- Job: carries six toggle breakers at the front of a rack shelf.
- Datum: x = 0 at the first breaker's axis, z = 0 under the shelf, y = 0 at the face against which the panel is fixed (forward positive).
- Breakers: pitch 16 mm, axes at z = 26.5, bodies behind the panel. Each has an M12 × 1 bush that reaches y = 6 and a ring nut 15 mm across and 2.5 mm thick.
- Toggles swing 28° up and down about y = 5 and reach y = 21 in the middle, 19.3 at both ends.
- Shelf: an upright lip 12 mm high, with M3 threads at z = 7.5 below each breaker.
- Room: a module's grip ends at x = −9.5, wire terminals begin at x = 96, and the rack unit is 44.45 mm high.
- Load: fingers work the toggles, one at a time. The panel must be earthed through its fixings.
- 2,000 a year, indoors.

The bush sets the sheet's limit: 6 mm less a 2.5 mm nut leaves 3.5 mm. DC01 steel of 1.21 mm leaves 2.3 mm of thread to spare.

The plate is 97.5 mm wide and 43 mm high, 1 mm clear of the grip beside it. Six 12.2 mm holes at 16 mm pitch leave webs of only 3.8 mm, so the top and bottom edges are bent forward into lips that end at y = 13. They stiffen the face and stand above and below the toggles, whose tips still project 6 mm for a finger at both ends of their swing.

Six 3.6 mm holes at z = 7.5 meet the shelf's threads. They lie 3.3 mm from the bend, so bending doesn't distort them, and a driver passes above the lower lip.

It is laser cut, bent twice, tumbled and powder coated black. Toothed washers under the screws bite through the coat for earth.

CAD program (CadQuery, mm):

```python
"""Breaker panel. Here the first breaker's axis is at x = 64.5, the fixing face at y = -5, and forward is -y; z is as in the brief."""

import cadquery as cq

T = 1.21  # 18 gauge
CLEAR = {3: 3.6, 4: 4.8}  # clearance holes, coarse: they take up the bends' scatter
APRON_Y = -5
FACE_H = 43
BREAKERS, BREAKER_Z, BUSH_D = [64.5 + 16 * k for k in range(6)], 26.5, 12
PANEL_X, PANEL_LIP = (56, 153.5), 13
PANEL_SCREW_Z = 7.5  # clear of the bend

face = APRON_Y - T
lip = APRON_Y - PANEL_LIP
bend = APRON_Y - 2 * T  # where the lips run into their bends

panel = (
    cq.Workplane("YZ", origin=(PANEL_X[0], 0, 0))
    .moveTo(lip, 0)
    .lineTo(bend, 0)
    .tangentArcPoint((APRON_Y, 2 * T), relative=False)
    .lineTo(APRON_Y, FACE_H - 2 * T)
    .tangentArcPoint((bend, FACE_H), relative=False)
    .lineTo(lip, FACE_H)
    .lineTo(lip, FACE_H - T)
    .lineTo(bend, FACE_H - T)
    .tangentArcPoint((face, FACE_H - 2 * T), relative=False)
    .lineTo(face, 2 * T)
    .tangentArcPoint((bend, T), relative=False)
    .lineTo(lip, T)
    .close()
    .extrude(PANEL_X[1] - PANEL_X[0])
)

holes = (
    cq.Workplane("XZ", origin=(0, APRON_Y + 1, 0))
    .pushPoints([(x, BREAKER_Z) for x in BREAKERS])
    .circle((BUSH_D + 0.2) / 2)
    .extrude(T + 2)
    .pushPoints([(x, PANEL_SCREW_Z) for x in BREAKERS])
    .circle(CLEAR[3] / 2)
    .extrude(T + 2)
)

result = panel.cut(holes)
```
